The truck of a withdrawable circuit breaker is held in its cubicle by two sliding bolts. The electrician draws each bolt 25 mm by a handle, and also pulls the truck by it.

- Distances count forward from the bolt's axis. The bolt has two flat seats at 6 mm, 12.5 mm in diameter and 100 mm apart, each with a 6.6 mm hole that can be reached from behind.
- The bolt runs inside a beam whose front face is at 20 mm. The handle passes through two slots in it, 12.2 mm wide and 37 mm long.
- The handle must stop the bolt at both ends of its 25 mm travel, against the ends of these slots.
- It must take a gloved hand.
- Up to 250 N in any direction.
- Indoors, with condensation; handled bare for decades.
- 1000 a year.

A bent round bar can do everything asked here in one piece. The slots set its diameter: 12 mm runs in 12.2 mm, and 37 − 12 = 25 mm is the bolt's travel, so the legs themselves are the stops.

The legs stand 130 mm apart and the grip's axis is 70 mm from the seats. That leaves 50 mm between grip and beam, enough for gloved fingers, and 118 mm between the legs. A large hand is about 95 mm across the four knuckles and about 110 mm in a work glove; legs 100 mm apart, as the seats are in the brief, would leave only 88 mm, some 22 mm too little. The designers of bolt and beam are therefore asked to set the bolt's seats, and the beam's slots and rear openings, 130 mm apart: each moves 15 mm outward from the handle's middle and keeps its size. The bends have a 24 mm radius on the bar's axis.

Each end has an M6 thread 18 mm deep for a screw from behind the bolt, so nothing sticks out at the front.

The worst load is 250 N sideways at the grip. Shared by two legs, it bends each with 125 × 70 = 8750 N mm. At the threaded end, where the section modulus is 159 mm³, that is 55 MPa, about a quarter of the yield strength of 304 steel. Stainless needs no coating that hands would wear off.

CAD program (FreeCAD, mm):

```python
"""Bow handle. z = 0 on the bolt's seats, 6 mm in front of the bolt's axis; z runs forward and x along the bolt."""

import math
import FreeCAD as App
import Part
from FreeCAD import Vector

HANDLE_SPAN = 130  # a gloved hand goes between the legs
HANDLE_OUT = 76
HANDLE_D = 12
HANDLE_SEAT = 6
HANDLE_BEND = 24
HANDLE_THREAD_L = 18
X, Y, Z = Vector(1, 0, 0), Vector(0, 1, 0), Vector(0, 0, 1)


PITCH = {3: 0.5, 4: 0.7, 5: 0.8, 6: 1, 8: 1.25, 10: 1.5, 12: 1.75, 16: 2}


def drill_point(d):
    return d / 2 / math.tan(math.radians(70))


def core_depth(d, depth):
    return depth + 1.6 * PITCH[d]


def blind_thread(d, depth, way, mouth):
    """The core hole runs on for the tap's lead, and ends in the drill's point."""
    core, floor = (d - PITCH[d]) / 2, core_depth(d, depth)
    thread = Part.makeCylinder(d / 2, depth, mouth, way)
    lead = Part.makeCylinder(core, floor - depth, mouth + way * depth, way)
    point = Part.makeCone(core, 0, drill_point(2 * core), mouth + way * floor, way)
    return thread.multiFuse([lead, point])


half, high = HANDLE_SPAN / 2, HANDLE_OUT - HANDLE_SEAT
flat, leg = half - HANDLE_BEND, high - HANDLE_BEND

handle = Part.makeCylinder(HANDLE_D / 2, 2 * flat, Vector(-flat, 0, high), X)
pieces = []
for side in (-1, 1):
    pieces.append(Part.makeCylinder(HANDLE_D / 2, leg, Vector(side * half, 0, 0), Z))
    disc = Part.Face(Part.Wire(Part.makeCircle(HANDLE_D / 2, Vector(side * half, 0, leg), Z)))
    pieces.append(disc.revolve(Vector(side * flat, 0, leg), Y * -side, 90))
handle = handle.multiFuse(pieces).removeSplitter()

for mouth in (Vector(-half, 0, 0), Vector(half, 0, 0)):
    handle = handle.cut(blind_thread(6, HANDLE_THREAD_L, Z, mouth))

result = handle
Part.show(result)
```
